A drip pan slides like a drawer under the moving strip tray of an analyzer section. This part is its runway. 1,000 a year; reagents may wet it.

Datum: section's middle line; front plate's top edge and front face.

- Front plate: M3 threads at x ±20, 12 mm down.
- Motor plate: 255 mm behind. Four 4 mm pins stand 8 mm out of it, at x ±30, 2 mm below datum, and x ±61.2, 0.5 mm above.
- Pan: 332.5 mm long, 6.1 mm high, front 79 mm before datum; 134.6 mm wide for 85 mm, then narrowing to 119. With liquid 2.5 N.
- Tray saddle, passing from 17 to 240 mm behind: legs 126 mm apart inside, screw heads 1.85 mm below datum.
- Tray heater: 8.5 mm above datum.
- Tray cover: 158 mm wide, underside 55 mm up. Its side walls hang down to 22 mm above datum; from 53 to 8 mm before datum their lower edge rises to 45 mm. Close the loading space at its sides. The next holder stands 163 mm away.
- Apron, the cover in front: top 16.5 mm up, from 87 to 77 mm before datum. From its front edge the face slopes down and back at 22° from upright.
- Side plates: 136 mm apart inside, 6 mm thick, beginning at the front plate's front face. From 9 mm up they reach 74 mm further forward.

Between saddle screws and heater there are only 10.35 mm, and the pan takes 6.1 of them. The runway is therefore 1 mm sheet, in stainless 304 because reagents may reach it, laser cut and bent.

Behind the front plate it narrows to two angle rails with a floor 15.5 mm wide and an upright 6 mm high. The uprights stand 121 mm apart inside, 1 mm clear of the pan on each side, and 123 mm outside, clear of the saddle's legs. They also carry the load. Each rail takes 1.25 N over about 240 mm. The angle (46 mm⁴) sags 0.02 mm; a flat strip (1.3 mm⁴) would sag 0.9 mm towards the screw heads.

A strip joins the rails at the far end. It lies on two pins and between two others with 0.2 mm a side, so that end needs no screws. In front, a tab bent down takes the two M3 screws.

The front is 162 mm wide. Its side walls rise beside the tray cover and leave 1 mm to the next holder. With the cover open, the hand that loads strips can reach their front ends, and square corners of 1 mm sheet can cut. The walls' free corners are therefore rounded to 1.5 mm, and all edges are deburred after laser cutting, before the sheet is bent.

The part in CadQuery (millimetres):

```python
"""Pan holder. The drip pan's runway, from behind the apron over the front plate to the motor plate's pins. Its front walls stand between the tray covers.
Origin: on the section's middle line, at the height of the bench; y runs to the back. The brief's datum lies at y = -182, z = 109."""

import cadquery as cq

SIDES = (-1, 1)

CLEAR = {2.5: 2.9, 3: 3.4, 4: 4.5, 5: 5.5, 6: 6.6}
FOOT_H = 25
BASE_T = 6
BASE_Z = FOOT_H + BASE_T
APRON_TOP = (-269, 125.5)
PLATE_T = 10
FRONT_PLATE_Y = -177
FRONT_PLATE_H = 78
HOLDER_T, HOLDER_HALF, HOLDER_SPAN, HOLDER_LIP, HOLDER_TAB = 1, 81, (-255, 72), 8, (40, 18)  # the tab on the front plate: half width, drop
HOLDER_Z, HOLDER_SCREW_AT = BASE_Z + FRONT_PLATE_H, [(side * 20, 97) for side in SIDES]
RAIL_X, RAIL_SPAN, RAIL_H = (46, 61.5), (-164, 62), 6  # the holder's two angle rails, between the saddle's legs
PAN_Z = HOLDER_Z + HOLDER_T
HOLDER_WALL = [(-250, HOLDER_Z + 3), (-187, HOLDER_Z + 3), (-187, 162), (-191, 162), (-198, 152), (-262, 137), (APRON_TOP[0], 137), (APRON_TOP[0], 127), (-250, 127)]
HOLDER_WALL_R = 1.5  # of the walls' free corners, which a hand can reach; all edges are deburred before bending
ROOT = 2.5 * HOLDER_T  # from a flange's outer face to the flat sheet


def flange(start, inward, way, length, width, t=HOLDER_T):
    """A square flange with its bend, from start along way; inward points to the sheet that it joins."""
    return (
        cq.Workplane(cq.Plane(origin=start, xDir=inward, normal=way))
        .moveTo(ROOT, 0)
        .lineTo(2 * t, 0)
        .tangentArcPoint((0, -2 * t), relative=False)
        .lineTo(0, -width)
        .lineTo(t, -width)
        .lineTo(t, -2 * t)
        .tangentArcPoint((2 * t, -t), relative=False)
        .lineTo(ROOT, -t)
        .close()
        .extrude(length)
    )


(front, back), (tab_half, tab_drop), tab_y = HOLDER_SPAN, HOLDER_TAB, FRONT_PLATE_Y - PLATE_T / 2
wide, narrow, span = HOLDER_HALF - ROOT, RAIL_X[1] - ROOT, (HOLDER_WALL[0][0], HOLDER_WALL[1][0])
edge = [(wide, front + ROOT), (wide, tab_y - 2), (narrow, tab_y - 2), (narrow, back - 2), (narrow - 2, back)]

# flat sheet, with its window and the tab's bend relief
floor = cq.Workplane("XY", origin=(0, 0, HOLDER_Z))
window = (
    floor.center(0, (RAIL_SPAN[1] - 6 + tab_y) / 2)
    .rect(2 * RAIL_X[0], RAIL_SPAN[1] - 6 - tab_y)
    .extrude(HOLDER_T)
    .edges("|Z")
    .fillet(3)
)
relief = (
    floor.center(0, tab_y + (HOLDER_T - ROOT) / 2)
    .rect(2 * (tab_half + HOLDER_T), ROOT + HOLDER_T)
    .extrude(HOLDER_T)
)
holder = (
    floor.polyline(edge + [(-x, y) for x, y in edge[::-1]])
    .close()
    .extrude(HOLDER_T)
    .cut(window)
    .cut(relief)
)

# tab on the front plate, and front lip
holder = holder.union(flange((tab_half, tab_y, PAN_Z), (0, -1, 0), (-1, 0, 0), 2 * tab_half, tab_drop))
holder = holder.union(flange((-wide, front, PAN_Z), (0, 1, 0), (1, 0, 0), 2 * wide, HOLDER_LIP))

# rails and front walls
rail = flange((-RAIL_X[1], RAIL_SPAN[0], HOLDER_Z), (1, 0, 0), (0, 1, 0), RAIL_SPAN[1] - RAIL_SPAN[0], RAIL_H)
wall = (
    cq.Workplane("YZ", origin=(-HOLDER_HALF, 0, 0))
    .polyline(HOLDER_WALL)
    .close()
    .extrude(HOLDER_T)
    .edges("|X")
    .filter(lambda e: e.Center().z > HOLDER_Z + 4)  # the two lowest corners lie in the flange
    .fillet(HOLDER_WALL_R)
    .union(flange((-HOLDER_HALF, span[0], HOLDER_Z), (1, 0, 0), (0, 1, 0), span[1] - span[0], 4))
)
for part in (rail, wall):
    holder = holder.union(part).union(part.mirror("YZ"))

# screw holes in the tab
screws = (
    cq.Workplane("XZ", origin=(0, tab_y, 0))
    .pushPoints(HOLDER_SCREW_AT)
    .circle(CLEAR[3] / 2)
    .extrude(HOLDER_T)
)
holder = holder.cut(screws)

result = holder
```
